- Needed: the large wheel of an open, dry 5:1 spur drive that turns a camera. Two per head, 600 a year.
- Pinion: brass, 20 teeth, module 0.8, 20 degree pressure angle, on 48 mm centres. Measured from the hub's face, its teeth run from 0.5 to 14 mm.
- Hub: a flat face with four round dogs, 7 mm across and 4 mm high, on a 38.1 mm circle. Each dog has a 6-32 thread through it.
- Screws come from the far side, with pan heads 6.8 mm across and 2.4 mm high.
- Axle: 25.39 mm, through the middle.
- Far side: a 30.5 mm spacer, 2.5 mm thick, bears on the wheel. Beyond it is a fixed bearing flange 34 mm across, which the screw heads must not touch.
- Load: 162 N at the teeth with the motor stalled.

Five to one on a 20-tooth pinion means 100 teeth, 81.6 mm over the tips. I mill the blank from 6061-T6, then hob the teeth; aluminium keeps so large a wheel light.

The face is 6.35 mm wide, of which 5.85 meets the pinion. At stall the tooth root sees 162.5 / (5.85 × 0.8 × 0.447) = 78 MPa, less than half of what the alloy may carry. The teeth are thinned by 0.06 mm for running play.

Four 7.2 mm seats, 4 mm deep, fit over the hub's dogs, so the dogs take the torque and the screws only clamp. On the far side the screw heads sink 0.5 mm. They then stand 1.9 mm proud and clear the bearing flange by 0.6 mm; without the seats only 0.1 would remain.

A 2.5 mm recess between 49 and 74 mm diameter saves about 15 g. The full thickness stays round the screws and under the teeth. Four 5 mm holes and a ring of sixteen 3.3 mm holes go right through.

CAD program (CadQuery, mm):

```python
"""Gear."""

from math import acos, cos, degrees, pi, radians, sin, tan
import cadquery as cq

CLEAR_D = 3.7
HUB_PCD = 38.1
LEAD_IN = 0.3
AXLE_D = 25.4
DOG_L = 4
DOG_SEAT_D = 7.2
HEAD_SEAT = 0.5
MODULE = 0.8
PRESSURE_ANGLE, BACKLASH = 20, 0.06
GEAR_TEETH, GEAR_T = 100, 6.35
RECESS_D, RECESS_BOSS_D, RECESS_DEPTH = 74, 49, 2.5
RIM_PCD, RIM_HOLES, RIM_HOLE_D, SPARE_HOLE_D = 65.4, 16, 3.3, 5


def polar(radius, angle):
    return radius * cos(radians(angle)), radius * sin(radians(angle))


def circle_of(pcd, count, start=0):
    return [polar(pcd / 2, start + 360 * k / count) for k in range(count)]


HUB_HOLES = circle_of(HUB_PCD, 4, 45)


def gear_outline(teeth):
    """Involute teeth, 2.25 modules deep, with a tooth on +x."""
    pitch = MODULE * teeth / 2
    base, tip, root = pitch * cos(radians(PRESSURE_ANGLE)), pitch + MODULE, pitch - 1.25 * MODULE
    middle = (root + tip) / 2

    def involute(radius):
        return tan(acos(base / radius)) - acos(base / radius)

    def half(radius):
        return degrees((pi * MODULE / 2 - BACKLASH) / (2 * pitch) + involute(pitch) - involute(radius))

    outline = cq.Workplane("XY").moveTo(*polar(root, -half(root)))
    for k in range(teeth):
        angle = 360 * k / teeth
        outline = (
            outline
            .threePointArc(polar(middle, angle - half(middle)), polar(tip, angle - half(tip)))
            .threePointArc(polar(tip, angle), polar(tip, angle + half(tip)))
            .threePointArc(polar(middle, angle + half(middle)), polar(root, angle + half(root)))
            .threePointArc(polar(root, angle + 180 / teeth), polar(root, angle + 360 / teeth - half(root)))
        )
    return outline.close()


bottom = cq.Workplane("XY")
top = cq.Workplane("XY", origin=(0, 0, GEAR_T))

gear = (
    gear_outline(GEAR_TEETH)
    .extrude(GEAR_T)
    .copyWorkplane(top)
    .circle(RECESS_D / 2)
    .circle(RECESS_BOSS_D / 2)
    .cutBlind(-RECESS_DEPTH)
    .copyWorkplane(top)
    .hole(AXLE_D)
    .edges(cq.selectors.NearestToPointSelector((0, 0, 0)))
    .chamfer(LEAD_IN)
)

# seats of the hub's dogs and of the screw heads
gear = (
    gear.copyWorkplane(bottom)
    .pushPoints(HUB_HOLES)
    .circle(DOG_SEAT_D / 2)
    .cutBlind(DOG_L)
    .copyWorkplane(top)
    .pushPoints(HUB_HOLES)
    .cboreHole(CLEAR_D, DOG_SEAT_D, HEAD_SEAT)
)

gear = (
    gear.copyWorkplane(top)
    .polarArray(HUB_PCD / 2, 0, 360, 4)
    .hole(SPARE_HOLE_D)
    .copyWorkplane(top)
    .polarArray(RIM_PCD / 2, 0, 360, RIM_HOLES)
    .hole(RIM_HOLE_D)
)

result = gear
```
